Design the piece that joins an exhibit robot's fixed right arm to its body and leads cables round the corner. A level steel tube, 25 mm outside and 19 mm inside, ends 179 mm from the figure's middle; it has two M3 threads at 139 mm, 35° above and below straight back. The arm's tube, 16 mm outside and 13 mm inside, aims at a point on the same axis 198 mm out, slopes down and 30° forward of vertical, and starts 20 mm from that point. The arm's cover begins 48 mm from the point. A 5 mm harness, three thin wires and their slim plugs must pass. The chest leaves a 45 mm round opening for the piece, and a 3 mm domed cover is bonded on outside. The arm weighs 0.7 kg, centred 110 mm down its tube. Twelve a year.

The piece combines two tube sockets, a curved duct and a visible rim. Printing it in PA12 makes all of them at once, with no core to pull.

Both sockets have 0.4 mm of play on the diameter and walls of 3.8 mm. The arm's tube is bonded in over 21 mm; nothing else keeps it from sliding out. Between the sockets runs a 13 mm duct, bent to 18 mm radius and matched to the arm tube's bore; a cone at its entrance guides the plugs in.

The arm's weight turns the piece with 0.7 × 9.81 × 0.055 = 0.38 N m. Two M3 screws at the tube's 12.5 mm radius take that with about 15 N each. Their heads lie sunk in the 44 mm connector, just outside the chest, where a key reaches them from behind. The connector enters the chest's 45 mm opening with 0.5 mm to spare all round.

The rim stands 1.5 mm proud of the dome and hides its edge. Behind it, a 5 mm ledge gives the dome a bonding face.

The part in CadQuery (millimetres):

```python
"""Right shoulder.

The origin lies on the level tube's axis, 146 mm out from the figure's middle; -X points outward, Y back and Z up.
"""

import math
import cadquery as cq

WALL = 3
SEAM = 0.2  # gap where covers meet
PLAY = 0.4  # on the diameter, where a printed bore slides over steel
SPIGOT = 8  # how far a cuff reaches into its sleeve
LEAD_IN = 0.6
FAR = 400  # reach of a cutting body
SHOULDER_Z, SHOULDER_X, ARM_X = 254, 146, 198
CONNECTOR_D, CONNECTOR_L = 44, 24
CAP_AT, CAP_R, CAP_DEEP, CAP_FULL = (8, -38), 100, 52, 2.5
CAP_RIM = ((0, 80), (0, -28), (28, -54), (125, -37), (125, 80))  # front outline of the white rim
CAP_DOME = ((17, 90), (18, -16), (32, -35), (135, -21), (135, 90))  # and of the blue dome in it
CAP_SWING = {1: 10, -1: 24}
RIM_PROUD, RIM_WALL, LEDGE = 1.5, 5.5, 5
HUB_D, HUB_L = 33, 33  # grips the shoulder tube
ARM_SCREW_X, ARM_SCREW_ANGLES, ARM_SCREW_SEAT = 139, (-35, 35), 19.5  # two screws in the back of each connector hold its arm
SOCKET_D, SOCKET, KNEE_D, KNEE_R = 24, (20, 41), 38, 18  # holds the arm tube; the knee and the radius of the cables' duct in it
UPPER_CUTS = ((70, 18), (164, -22))  # the arm's cover is a sleeve with a cuff at each end: where the sleeve ends, and how those ends slant
UPPER_TOP = ((0, 42), (-6, 41), (-14, 35), (-22, 26))  # rings of the cuffs: (step from the cut, radius)
PILLAR_BORE = 6.5
ELBOW_AT, ELBOW_Z, ELBOW_YAW = (-196, -160), 62, 4.5
PEDESTAL_BACK = 48
SHOULDER_TUBE = (25, 3)
ARM_TUBE = (16, 1.5)
ARM_BORE = ARM_TUBE[0] - 2 * ARM_TUBE[1]
CLEARANCE = {2: 2.4, 3: 3.4, 4: 4.5}


def rod(start, end, diameter):
    start, end = cq.Vector(start), cq.Vector(end)
    return cq.Solid.makeCylinder(diameter / 2, (end - start).Length, start, end - start)


def cuff(place, slant, rings, less=0):
    """A body through slanted rings (step from place, radius), slimmer by less."""
    c, s = math.cos(math.radians(slant)), math.sin(math.radians(slant))
    wires = [
        cq.Wire.makeEllipse(
            (radius - less) / c,
            radius - less,
            cq.Vector(place + step, 0, 0),
            cq.Vector(c, 0, -s),
            cq.Vector(-s, 0, -c),
        )
        for step, radius in rings
    ]
    return cq.Solid.makeLoft(wires, True)


def mouth(at, toward, diameter):
    """The lead-in at the mouth of a bore that opens toward that side."""
    at, toward = cq.Vector(at), cq.Vector(toward)
    return cq.Solid.makeCone(
        diameter / 2 - LEAD_IN, diameter / 2 + LEAD_IN, 2 * LEAD_IN, at - toward * (2 * LEAD_IN), toward
    )


def cap_body(grow=0):
    """The lens that a shoulder is cut from."""
    points = []
    for angle in range(-90, 91, 10):
        x, y = math.cos(math.radians(angle)), math.sin(math.radians(angle))
        points.append(
            (
                (CAP_R + grow) * abs(round(x, 9)) ** (2 / CAP_FULL),
                math.copysign((CAP_DEEP + grow) * abs(y) ** (2 / CAP_FULL), y),
            )
        )
    return (
        cq.Workplane("XY")
        .spline(points, tangents=[(1, 0), (-1, 0)])
        .close()
        .revolve(360, (0, 0, 0), (0, 1, 0))
        .rotate((0, 0, 0), (0, 1, 0), 135)
        .translate((CAP_AT[0], 0, CAP_AT[1]))
    )


def cap_area(outline, less=0):
    """The prism along Y of an outline drawn in (x, z)."""
    area = cq.Workplane("XZ").polyline(outline).close()
    if less:
        area = area.offset2D(-less, "intersection")
    return area.extrude(FAR, both=True)


def shoulder_rim():
    room = cap_body(-RIM_WALL).intersect(cap_area(CAP_RIM, WALL))
    rebate = cap_area(CAP_DOME).cut(cap_body(-WALL - SEAM))
    return (
        cap_body(RIM_PROUD)
        .intersect(cap_area(CAP_RIM))
        .cut(room)
        .cut(rebate)
        .cut(cap_area(CAP_DOME, LEDGE))
    )


side = -1

# The arm's frame: X runs along the arm from the knee to the elbow
knee = cq.Vector(side * (ARM_X - SHOULDER_X), 0, 0)
yaw = math.radians(ELBOW_YAW)
elbow = cq.Vector(
    ELBOW_AT[0] - PEDESTAL_BACK * math.sin(yaw),
    ELBOW_AT[1] + PEDESTAL_BACK * math.cos(yaw),
    ELBOW_Z,
)
along = (elbow - cq.Vector(side * ARM_X, 0, SHOULDER_Z)).normalized()
up = cq.Vector(0, -1, 0)
arm = cq.Location(cq.Plane(origin=knee, xDir=along, normal=up - along * up.dot(along)))

duct = cq.Wire.makePolygon([cq.Vector(0, 0, 0), knee, knee + along * SOCKET[1]]).fillet(KNEE_R)

upper_rings = (
    (4 * SPIGOT, UPPER_TOP[0][1] + 1),
    *UPPER_TOP,
    (UPPER_TOP[-1][0] - 2 * SPIGOT, UPPER_TOP[-1][1]),
)

core = (
    shoulder_rim()
    .rotate((0, 0, 0), (0, 0, 1), 90 - 90 * side)
    .rotate((0, 0, 0), (1, 0, 0), -CAP_SWING[side])
    .cut(cuff(UPPER_CUTS[0][0] - 1, UPPER_CUTS[0][1], upper_rings, -2 * LEAD_IN).moved(arm))
    .union(rod((-side * CONNECTOR_L, 0, 0), (side, 0, 0), CONNECTOR_D))
    .union(rod((0, 0, 0), (side * (HUB_L + 2 * WALL), 0, 0), HUB_D))
    .union(cq.Workplane(cq.Plane(origin=knee, xDir=(0, 0, -1), normal=(1, 0, 0))).sphere(KNEE_D / 2))
    .union(rod((0, 0, 0), (SOCKET[1], 0, 0), SOCKET_D).moved(arm))
    .cut(rod((-side * FAR, 0, 0), (side * HUB_L, 0, 0), SHOULDER_TUBE[0] + PLAY))
    .cut(cq.Workplane("YZ").circle(ARM_BORE / 2).sweep(duct))
    .cut(
        cq.Solid.makeCone(
            SHOULDER_TUBE[0] / 2 - SHOULDER_TUBE[1],
            ARM_BORE / 2 - 1,
            2 * WALL,
            cq.Vector(side * HUB_L, 0, 0),
            cq.Vector(side, 0, 0),
        )
    )  # leads a plug in
    .cut(rod((SOCKET[0], 0, 0), (FAR, 0, 0), ARM_TUBE[0] + PLAY).moved(arm))
    .cut(mouth((-side * CONNECTOR_L, 0, 0), (-side, 0, 0), SHOULDER_TUBE[0] + PLAY))
    .cut(mouth((SOCKET[1], 0, 0), (1, 0, 0), ARM_TUBE[0] + PLAY).moved(arm))
)

for angle in ARM_SCREW_ANGLES:
    at = cq.Vector(side * (ARM_SCREW_X - SHOULDER_X), 0, 0)
    out = cq.Vector(0, math.cos(math.radians(angle)), math.sin(math.radians(angle)))
    for z, d in ((0, CLEARANCE[3]), (ARM_SCREW_SEAT, PILLAR_BORE)):
        core = core.cut(rod(at + out * z, at + out * CONNECTOR_D, d))

result = core
```
